- A driverless truck's control box stands on two hollow posts. This is the side plate of a post that faces the truck's middle.
- Datum: steering axis at floor level, x toward the forks.
- Foot: on a flange 844 mm up. Covers fill the space ahead of x 100, and a battery lid moves up and down behind x 210.
- Head: under a flange 1349 mm up. The box above reaches from x -141 to 125 and is screwed on at x -52, 22 and 96.
- Front and back of the post are 3 mm strips, bent to this plate's outline with at least 70 mm inside radius. A matching plate closes the outer side; the post is 50 mm wide.
- Cables run up inside, from x 146 at the foot to x 65 at the head.
- Load per post: 250 N down, and 250 N fore and aft, 0.7 m above the foot.
- 1200 a year.

The foot must stand behind the covers while the box sits further forward, so the post needs a swan neck. A bent tube would keep one width throughout. Flat side plates let the post widen where the box needs it.

The plate is cut from 3 mm mild steel. It is 83 mm wide at the foot, from x 105 to 188, between the covers and the lid. It leans forward from about 1 m up and ends 168 mm wide, from x -60 to 108, and so spans all three screws of the box. They go up through the flange, 20 mm inboard of the plate.

With the strips and its fellow it forms an 83 x 50 mm box at the foot. There the fore-and-aft load and the offset weight make about 0.21 kN m, or 12 MPa.

The four corners are rounded to 70 and 73 mm, so that the bent strips lie flush with the edge. The plate is flat and has no holes, and the same one serves left and right.

The part in build123d (millimetres):

```python
"""Post inner. x and z are measured from the steering axis at floor level; the plate is drawn about y = 0, and stands 300 mm to the side in the truck."""

from build123d import *

T3 = 3.04
T6 = 6.35
T10 = 9.53
FRAME_TOP = 825
BRIDGE_TOP = FRAME_TOP + T10
POST_BEND = 70
POST_Z = (BRIDGE_TOP + T10, 1355 - T6)
POST_FRONT = ((105, POST_Z[0]), (105, 990), (-60, 1210), (-60, POST_Z[1]))
POST_BACK = ((188, POST_Z[0]), (188, 1045), (108, 1175), (108, POST_Z[1]))


def post_side():
    with BuildSketch() as sketch:
        Polygon(*POST_BACK, *reversed(POST_FRONT), align=None)
        for corner, extra in ((POST_BACK[1], T3), (POST_BACK[2], 0), (POST_FRONT[1], 0), (POST_FRONT[2], T3)):
            fillet(sketch.vertices().sort_by_distance((*corner, 0))[0], POST_BEND + extra)
    return sketch.sketch


with BuildPart() as plate:
    with BuildSketch(Plane.XZ):
        add(post_side())
    extrude(amount=T3 / 2, both=True)

result = plate.part
```
